The live contact of a plug-in surge arrester runs from a socket in the base up to a spring strip inside the cartridge. Coordinates run from the middle of the base's foot plane. The socket takes a tongue 8 wide and 1.2 thick at y -16, centred on x 0, with its tip at z 14.5. The cartridge's plastic sole lies at z 21.4 to 22.7, with a slit open toward +x that ends at x -3; a web from x 1.8 to 2.8 has an opening at y -16, up to z 35. Two 2 mm studs stand on the web's +x face at y -14.5, z 42 and 54. The strip, 13 wide and centred at z 64, is welded on at x 4.0, between y -14.4 and -9.4. It carries 25 kA 10/350 and about 30 N of plugging friction; 50,000 a year.

Plugging forces must go into the plastic sole and not into the strip's joint. So the tongue has a notch that takes the sole at the slit's end, with copper above and below it. That holds both ways, pushing and pulling.

Above the sole the 1.2 copper passes through the web's opening and bends with a 1 mm inner radius into a flat riser along the web. Two 2.1 holes take the studs, which are riveted over it. The riser reaches z 70.5, so it backs the strip's full width.

The narrowest place runs aslant from the notch's inner upper corner to the inner corner of the relief under the bend, 4.57 by 1.2 or 5.5 mm²; just above the bend it's 5.0 by 1.2 or 6 mm². A 25 kA impulse brings 156,000 A²s and warms the narrowest place by only about 26 K, so there's no need for thicker stock. The tip's corners are rounded to 1 mm. It comes from a progressive die and is tinned.

CAD program (CadQuery, mm):

```python
"""Line blade. The blade that carries the disconnect strip on its riser"""

import cadquery as cq

POCKET_Z = 17.3
SHROUD_Z = POCKET_Z + 4
BLADE_Y, BLADE_T, BLADE_X, BLADE_R, BLADE_TIP = 16, 1.2, 4, 1, 14.5
STEP_Z = (SHROUD_Z + 0.1, SHROUD_Z + 1.4)
WEB_X = (1.8, 2.8)
SHANK_X, SHANK_Z, LOCK_X, NECK_Z = -5.5, (26, 35), -3, 24.5
RISER_X, RISER_Y, RISER_Z = WEB_X[1] + BLADE_T / 2, (-17.8, -9.4), (37, 70.5)
STUDS = ((-14.5, 42), (-14.5, 54))
STUD_D = 2
BEND_Y = BLADE_Y - BLADE_T / 2 - BLADE_R  # where the bend ends, as a distance from y 0


def band():
    """A strip of thickness BLADE_T that is bent with the inner radius BLADE_R."""
    x0, x1 = RISER_X - BLADE_T / 2, RISER_X + BLADE_T / 2
    y0, y1 = -BLADE_Y - BLADE_T / 2, -BLADE_Y + BLADE_T / 2
    return (
        cq.Workplane("XY", origin=(0, 0, SHANK_Z[0]))
        .moveTo(SHANK_X, y0)
        .lineTo(x0 - BLADE_R, y0)
        .tangentArcPoint((x1, -BEND_Y), relative=False)
        .lineTo(x1, RISER_Y[1])
        .lineTo(x0, RISER_Y[1])
        .lineTo(x0, -BEND_Y)
        .tangentArcPoint((x0 - BLADE_R, y1), relative=False)
        .lineTo(SHANK_X, y1)
        .close()
        .extrude(SHANK_Z[1] - SHANK_Z[0])
    )


def line_tongue():
    """Its notch takes the cartridge's sole."""
    relief = WEB_X[1] - BLADE_R - 0.6
    return (
        cq.Workplane("XZ", origin=(0, -BLADE_Y + BLADE_T / 2, 0))
        .polyline([
            (-BLADE_X, BLADE_TIP), (BLADE_X, BLADE_TIP), (BLADE_X, NECK_Z), (relief, NECK_Z),
            (relief, SHANK_Z[0]), (SHANK_X, SHANK_Z[0]), (SHANK_X, STEP_Z[1]), (LOCK_X, STEP_Z[1]),
            (LOCK_X, STEP_Z[0]), (-BLADE_X, STEP_Z[0]),
        ])
        .close()
        .extrude(BLADE_T)
        .edges("|Y").edges("<Z").fillet(1)
    )


def riser():
    (y0, y1), (z0, z1) = RISER_Y, RISER_Z
    return (
        cq.Workplane("YZ", origin=(RISER_X - BLADE_T / 2, 0, 0))
        .polyline([(y1, SHANK_Z[1]), (y1, z1), (y0, z1), (y0, z0), (-BEND_Y, z0), (-BEND_Y, SHANK_Z[1])])
        .close()
        .extrude(BLADE_T)
        .edges("|X").edges(">Z or <Y").fillet(1)
    )


studs = (
    cq.Workplane("YZ", origin=(RISER_X - BLADE_T / 2, 0, 0))
    .pushPoints(STUDS)
    .circle((STUD_D + 0.1) / 2)
    .extrude(BLADE_T)
)

result = band().union(riser()).union(line_tongue()).cut(studs)
```
